Each telescope turns on two of these, one per axis, which makes 600 a year. Measure from the middle of a pair of 20 x 42 x 12 mm ball bearings whose outer faces are at ±17 mm; the shaft must slide in by hand with 0.5 mm end float each way. At -30 mm its end bolts to a flat seat with a 42.05 mm recess, 2 mm deep, and four 5.5 mm holes at 16 mm radius. On the other side a clutch hub of 20 mm bore is held by a 6 mm cross pin at 31.25 mm, and a loose plate of 20.05 mm bore reaches from 42 to 48 mm. Disc springs of 12.2 mm bore stand on that plate under an M12 hand knob and press with 700 N; there are two, 2.4 mm high together as pressed. As the clutch linings wear, the plate sinks by up to 1.5 mm, and the knob must follow it. In the worse position the shaft carries 330 N at -44 mm and 22 Nm of torque, outdoors in dew.

Dew and bare bearing seats call for stainless steel. I use 303 because it turns well.

The load hangs 33 mm outside the first bearing's centre: 330 x 33 = 10.9 Nm, or 14 MPa in a 20 mm shaft. Torsion at the pin hole is about 19 MPa. Strength is no issue; the bearings set the diameter.

The seat is turned to 19.99 mm so that it slides in by hand. A 42 mm head, 11 mm thick, fills the recess and takes four M5 threads. Between head and seat, a 25 mm collar bears only on the bearing's inner ring and stops at -17.5 mm, which gives the float.

Wear of the linings sets the seat's end and the thread's start. After 1.5 mm of wear the plate ends at 46.5 mm, and the knob must come down to 46.5 + 2.4 = 48.9 mm. A seat up to 47 mm would then stand 0.5 mm above the plate, and a thread from 49.7 mm would stop the knob 0.8 mm short, so the springs would lose their force and the clutch would slip. So the seat ends at 46 mm, and the springs rest on the plate and not on the shaft, with new linings or worn. The M12 thread is full from 48.5 mm up, which leaves the knob 0.4 mm to spare, and runs out in the 2.5 mm before that. Its crests centre new springs, and the 12 mm neck below centres them as they sink. The shaft is turned on a centre, then cross-drilled and tapped in a jig.

The part in OpenSCAD (millimetres):

```openscad
// Axis shaft.

$fn = 96;

HOUSING_END = 17;
SHAFT_END = -30;
SHAFT_TOP = 72;
HEAD_D = 42;
AXIS_D = 20;
END_FLOAT = 0.5;
WHEEL_Z = 32;
WHEEL_W = 10;
LINING_T = 1;
CLUTCH_T = 6;
CLUTCH_RISE = 4;
CLUTCH_WEAR = 1.5;  // the loose plate sinks so far as the linings wear
CLUTCH_FACE = WHEEL_Z + WHEEL_W / 2 + LINING_T;
CLUTCH_HIGH = CLUTCH_FACE + CLUTCH_RISE + CLUTCH_T;
HUB_PIN_Z = 31.25;

head = -HOUSING_END - 2;
shoulder = -HOUSING_END - END_FLOAT;
high = CLUTCH_HIGH - CLUTCH_WEAR - 0.5;
seat = AXIS_D - 0.01;  // g6: it slides into its bearings by hand

eps = 0.01;

module shaft() {
    rotate_extrude()
        polygon([
            [0, SHAFT_END],
            [HEAD_D / 2 - 0.5, SHAFT_END],
            [HEAD_D / 2, SHAFT_END + 0.5],
            [HEAD_D / 2, head - 0.5],
            [HEAD_D / 2 - 0.5, head],
            [25 / 2, head],
            [25 / 2, shoulder],
            [seat / 2, shoulder],
            [seat / 2, high - 1.5],
            [seat / 2 - 1.5, high],
            // M12 end, which centres the disc springs; its thread is full from z = 48.5 up, so that the knob can follow the wear
            [12 / 2, high],
            [12 / 2, SHAFT_TOP - 1.25],
            [12 / 2 - 1.25, SHAFT_TOP],
            [0, SHAFT_TOP]
        ]);
}

module hub_pin() {
    translate([0, 0, HUB_PIN_Z])
        rotate([0, 90, 0])
            cylinder(d = 6, h = 2 * AXIS_D, center = true);
}

difference() {
    shaft();
    hub_pin();
    for (a = [45 : 90 : 315])
        rotate([0, 0, a])
            translate([16, 0, SHAFT_END - eps])
                cylinder(d = 5, h = head - SHAFT_END + 2 * eps);
}
```
